A tilted cone rolls round a tube's mouth and spreads it to a 45° flare. Its axis leans 8° from the spindle's, and they cross at the cone's apex, the datum for all distances along its axis. It must cover flares of 7 to 22.5 mm inside diameter and enter a 3.95 mm tube bore. The spindle leaves a Ø21 mm pocket that ends at 13.9 mm. Behind it the stem runs in two needle bearings, Ø10 mm from 13.9 to 23.9 mm and Ø8 mm from 25.6 to 33.6 mm, and rests on a thrust bearing with a 6 mm bore at 33.8 mm. A Ø1.5 mm pin crosses at 24.75 mm, 4.5 mm off the axis, to keep it from falling out. Thrust along the spindle is 1.04 kN, on greased bearings and oiled copper; 4,000 a year.

With 8° of lean, a 37° half-angle gives a working line at 45°. At Ø20 mm the line reaches 23.5 mm flare diameter, and the pocket still clears it. A 3 mm land blunts the tip; its farthest edge runs 1.76 mm from the spindle's axis, inside the smallest bore.

The needles run directly on the stem, and the nose rubs and rolls on copper, so the piece is bearing steel 100Cr6, turned, hardened to 60 HRC and ground.

The keeper pin needs a waist. I make it Ø7 mm with a full 1 mm radius, which leaves 0.25 mm round the pin. On the smallest tube the rear bearing carries about 1.4 kN, 4.85 mm behind the waist: 6.8 N m, or about 200 MPa of bending before the notch is counted. A sharp groove would raise that much further. The stem joins the cone's back with a 0.4 mm radius, and the end spigot is Ø5.97 mm.

CAD program (CadQuery, mm):

```python
"""Cone."""

from math import radians, sqrt, tan
import cadquery as cq

FLARE, TILT = 45, 8
CONE_D = 20
CONE_L = 13.5
TIP_D = 3
CONE_GAP = 0.4
FRONT_D = 10
FRONT_S = CONE_L + CONE_GAP
FRONT_L = 10
REAR_D = 8
REAR_S = 25.6
REAR_L = 8
AXIAL_D = 6
AXIAL_S = REAR_S + REAR_L + 0.2
NEEDLE_PLAY = 0.03
STEM_EDGE = 0.2
STEM_END = AXIAL_S + 2.5
KEEP_S = (FRONT_S + FRONT_L + REAR_S) / 2
WAIST_D, WAIST_R = 7, 1

slope, spigot = tan(radians(FLARE - TILT)), AXIAL_D - NEEDLE_PLAY
waist_x = WAIST_D / 2 + WAIST_R
waist_end = KEEP_S + sqrt(WAIST_R**2 - (waist_x - REAR_D / 2) ** 2)
fillet_mid = CONE_GAP * (1 - sqrt(0.5))

cone = (
    cq.Workplane("XZ")
    .moveTo(0, TIP_D / 2 / slope)
    .lineTo(TIP_D / 2, TIP_D / 2 / slope)
    .lineTo(CONE_D / 2, CONE_D / 2 / slope)
    .lineTo(CONE_D / 2, CONE_L)
    .lineTo(FRONT_D / 2 + CONE_GAP, CONE_L)
    .threePointArc(
        (FRONT_D / 2 + fillet_mid, CONE_L + fillet_mid),
        (FRONT_D / 2, CONE_L + CONE_GAP),
    )
    .lineTo(FRONT_D / 2, KEEP_S - WAIST_R - STEM_EDGE)
    .lineTo(FRONT_D / 2 - STEM_EDGE, KEEP_S - WAIST_R)
    .lineTo(waist_x, KEEP_S - WAIST_R)
    .threePointArc((WAIST_D / 2, KEEP_S), (REAR_D / 2, waist_end))  # the waist, with a full radius
    .lineTo(REAR_D / 2, AXIAL_S - STEM_EDGE)
    .lineTo(REAR_D / 2 - STEM_EDGE, AXIAL_S)
    .lineTo(spigot / 2, AXIAL_S)
    .lineTo(spigot / 2, STEM_END - STEM_EDGE)
    .lineTo(spigot / 2 - STEM_EDGE, STEM_END)
    .lineTo(0, STEM_END)
    .close()
    .revolve(360, (0, 0, 0), (0, 1, 0))
)

result = cone
```
